- The job: close the rear end of a delivery robot's cargo box and carry its tail panel and sensors.
- Datum: the box's pivot, x forward, z up, in mm.
- Roof and side panels begin at x = -393.5 and -393. Their outside is y = ±224, z = 115 to 515, with upper corners of about 38 mm radius.
- Two 10 mm posts with M4 threads end at x = -452, y = ±175, z = 452. Their front ends take M4 screws through the box's bulkhead, whose rear face is at x = -374.
- Two brackets at y = ±110 offer M3 threads behind the lower edge, near x = -451, z = 134.
- The tail panel covers y = ±189, z = 150 to 466 on the face at x = -455. It has screw bosses at y = ±172, z = 180, 305 and 425.
- A camera on a bar of 134 x 20 passes through at z = 184.
- Two ultrasonic sensors at y = ±178 each have two 14 mm barrels, 32 apart, and look back and down.
- Lamp leads pass at y = ±205, z = 455.
- Outdoors; a hand may pull with 100 N. 50 a year.

A shell 448 mm wide and 400 mm high is too large for a mould at 50 a year. I vacuum form it from 5 mm ASA in a hollow tool. The sheet stretches to 1.5 times its area, so the wall comes out 3.3 mm thick on average, near the 3 mm modelled, and thinner in the deep corners; 3 mm sheet would leave only 2 mm. The shell is 61 mm deep with 1.2 degrees of draft, and its open front ends at x = -394, which leaves a narrow seam to roof and sides.

The lower edge is cut back as a bevel, 15 mm deep and 27 mm high. That gives the ultrasonic sensors a flat seat that faces 29 degrees downward, with holes of 14.2 mm. An upright band, 200 mm wide, stands out of the bevel's middle.

The camera's window is 140 x 32 mm, so that the bar passes with 3 mm at its ends and 6 mm above and below. It is routed after forming, and the round holes are drilled in a jig. Two M4 screws hold the shell at the top and two M3 at the bevel. Six screws from inside draw the tail panel onto it. The panel hides the M4 heads, so posts, shell and panel are joined first, and the posts are then screwed to the bulkhead from its front.

The model, in build123d:

```python
"""Tail shell."""

import functools
import math
from typing import NamedTuple
from build123d import *

SIDES = LEFT, RIGHT = 1, -1
X, Y, Z = Vector(1, 0, 0), Vector(0, 1, 0), Vector(0, 0, 1)
SKIN = 3
DRAFT = 1.2
SLOPE = math.tan(math.radians(DRAFT))
FLOOR, EAVES, ROOF, HALF = 115, 475, 515, 224
BACK = -455
BACK_SEAM = -394
CHIN = (15, 27)
ROOF_R = 38
PANEL_LOW = 150
BAND_HALF, BAND_LOW, BAND_TAPER, EDGE_R = 100, 134, 25, 6
CAMERA_Z = 184
SONAR_Y, SONAR_PITCH, SONAR_R = 178, 32, 7
LAMP_Y = 205
BULKHEAD = -372


def facing(at, way, along=None):
    """The place at a point whose z axis points that way."""
    return Plane(at, along, way).location if along else Plane(at, z_dir=way).location


def moved(frame, point):
    return (frame * Pos(point)).position


def turned_by(frame, way):
    return moved(frame, way) - frame.position


def on_chin(y, up=0.5):
    """The place on the bevel under the box's tail, z outward and x across."""
    return facing((BACK + CHIN[0] * (1 - up), y, FLOOR + CHIN[1] * up), (-CHIN[1], 0, -CHIN[0]), -Y)


def across(y):
    """The plane for (x, z) outlines at that y; it faces -y."""
    return Plane.XZ.offset(-y)


CLEARANCE = {2.5: 2.9, 2.9: 3.4, 3: 3.4, 4: 4.5, 5: 5.5, 6: 6.6}


class Screws(NamedTuple):
    """Like screws that go in the same way; a seat is the middle of the face that the head bears on."""
    kind: str
    d: float
    length: float
    way: Vector
    seats: list
    grip: float = 0  # from the seat to the far face of the sheet, where that has a clinch nut or stud

    @property
    def name(self):
        lock = ", nylon patch" * (self.kind != "Tapping")  # against shaking loose, DIN 267-28
        return self.kind if self.kind.endswith(("post", "pin", "nut")) else f"{self.kind} screw {'' if self.kind == 'Tapping' else 'M'}{self.d}x{self.length}{lock}"

    def on(self, side):
        return self._replace(seats=[seat for seat in self.seats if Vector(seat).Y * side > 0])

    def far_face(self):
        return [Vector(seat) + self.way * self.grip for seat in self.seats]


POST_SCREWS = Screws("Button", 4, 8, -X, [(BULKHEAD, side * 175, 452) for side in SIDES])
SHELL_SCREWS = Screws("Button", 4, 8, X, [(BACK, y, z) for _, y, z in POST_SCREWS.seats])
CHIN_SCREWS = Screws("Button", 3, 6, turned_by(on_chin(0), -Z), [on_chin(side * 110, 0.72).position for side in SIDES])
PANEL_SCREWS = Screws("Tapping", 2.9, 9.5, -X, [(BACK + SKIN, side * 172, z) for side in SIDES for z in (180, 305, 425)])
UP = (Align.CENTER, Align.CENTER, Align.MIN)
CUT = Mode.SUBTRACT


def outline(*corners):
    """A flat shape through corners (u, v), or (u, v, radius)."""
    points = [c[:2] for c in corners]
    clockwise = sum(a[0] * b[1] - a[1] * b[0] for a, b in zip(points, points[1:] + points[:1])) < 0
    with BuildSketch() as shape:
        Polygon(*(points[::-1] if clockwise else points), align=None)
        for u, v, radius in (c for c in corners if len(c) > 2):
            fillet(shape.vertices().sort_by_distance((u, v, 0))[0], radius)
    return shape.sketch


def window(u0, v0, u1, v1, radius=0):
    return outline(*[(*c, radius) if radius else c for c in ((u0, v0), (u1, v0), (u1, v1), (u0, v1))])


def prism(shape, axis, start, end, mode=Mode.ADD):
    """Extrudes a flat shape along X (drawn as y, z), Y (as x, z) or Z (as x, y) from start to end."""
    plane = Plane.YZ.offset(start) if axis is X else across(start) if axis is Y else Plane.XY.offset(start)
    extrude(plane * shape, amount=abs(end - start), dir=axis * (end - start), mode=mode)


def rounds(spots, way, d, length, mode=Mode.ADD):
    """Round bosses, or holes, that start at the spots and run that way."""
    with Locations(*[facing(spot, way) for spot in spots]):
        Cylinder(d / 2, length, align=UP, mode=mode)


def lathe(profile, mode=Mode.ADD):
    """Revolves an outline of (radius, z) about z."""
    revolve(Plane.XZ * outline(*profile), Axis.Z, mode=mode)


@functools.cache
def hole_form(*profile):
    with BuildPart() as form:
        lathe([(0, profile[0][1]), *profile] + [(0, profile[-1][1])] * bool(profile[-1][0]))
    return form.part


def sink(screws, *profile):
    with Locations(*[facing(seat, screws.way) for seat in screws.seats]):
        add(hole_form(*profile), mode=CUT)


def clear_holes(*sets, bore=0):
    """Clearance holes, ISO 273 medium, with countersinks where the heads need them, or counterbores of that diameter."""
    for screws in sets:
        r, head = CLEARANCE[screws.d] / 2, 1.12 * screws.d
        top = [(head + 0.5, -0.5), (r, head - r)] if screws.kind == "Countersunk" else [(bore / 2, -12), (bore / 2, 0), (r, 0)] if bore else [(r, 0)]
        sink(screws, *top, (r, screws.length))


@functools.cache
def tail_shell_body(wall, past=0):
    """The tail shell's outside less a wall, running on past its open front."""
    grow, chin = past * SLOPE - wall, Plane(on_chin(0)).offset(-wall)
    flank = [(HALF + grow, FLOOR - grow), (HALF + grow, ROOF + grow, ROOF_R + grow)]
    with BuildPart() as body:
        extrude(Plane((BACK_SEAM + past, 0, 0), -Y, -X) * outline(*[(side * y, *rest) for side in SIDES for y, *rest in flank[::side]]), amount=BACK_SEAM - BACK - wall + past, taper=DRAFT)
        split(bisect_by=chin, keep=Keep.BOTTOM)
        fillet([e for e in body.edges() if e.center().X < (BACK_SEAM - 1 if e.center().Z < EAVES else BACK + EDGE_R)], EDGE_R - wall)
        inset = wall * math.tan(math.radians(45 - BAND_TAPER / 2))  # the upright band that stands out of the chin
        extrude(Plane.YZ.offset(BACK + wall) * window(inset - BAND_HALF, BAND_LOW + inset, BAND_HALF - inset, PANEL_LOW + 10, 5 - inset), amount=CHIN[0] / 2, taper=-BAND_TAPER)
    return body.part


def camera_window():
    # Where the camera passes through the tail shell
    return window(-70, CAMERA_Z - 16, 70, CAMERA_Z + 16, 6)


with BuildPart() as shell:
    add(tail_shell_body(0))
    add(tail_shell_body(SKIN, 10), mode=CUT)
    prism(camera_window(), X, BACK - 1, BACK + 5, CUT)
    with Locations(*[on_chin(side * SONAR_Y + k * SONAR_PITCH / 2) for side in SIDES for k in SIDES]):
        Cylinder(SONAR_R + 0.1, 10, mode=CUT)
    rounds([(BACK, side * LAMP_Y, 455) for side in SIDES], X, 6, 5, CUT)  # the lamp's leads
    clear_holes(SHELL_SCREWS, CHIN_SCREWS, PANEL_SCREWS)

result = shell.part
```
